Probes and cables enter a laboratory refrigerator through its insulated walls, and each passage needs a lining that keeps liquid foam out while the wall is filled, and moisture out of the foam afterwards. The wall measures 46 mm from the outside of the steel shell to the inside of the steel liner, and both sheets have a 16.1 mm hole on the same axis. The passage must be 12.7 mm in diameter, for a rubber plug or grommet that squeezes into it from outside and whose 22 mm flange lies flat on the shell; one end is in a room at 30 °C and the other at 2 to 10 °C. Each cabinet has three, so 3,000 are needed a year.

A plain length of tube is enough: 15.9 mm outside, 12.7 mm bore, sawn to length. Nothing about it repays a mould at 3,000 a year.

PVC is used because the sleeve joins the warm shell to the cold liner. A metal tube would lead heat straight through the insulation, and would sweat at its outer end.

The outside diameter leaves 0.1 mm all round in the sheets' holes. The sleeve slides in by hand, and the gap is narrow enough to hold back the foam, which then bonds to the tube and fixes it. The 1.6 mm wall supports the bore when a plug is squeezed into it.

The length is 46 mm, the full wall, so both ends finish flush. A longer sleeve would lift the plug's flange off the shell.

CAD program (CadQuery, mm):

```python
"""Wall sleeve."""

import cadquery as cq

WALL = 46
SLEEVE_D, PORT_D = 15.9, 12.7  # 1/2 inch probe port

result = cq.Workplane("XY").circle(SLEEVE_D / 2).circle(PORT_D / 2).extrude(WALL)
```
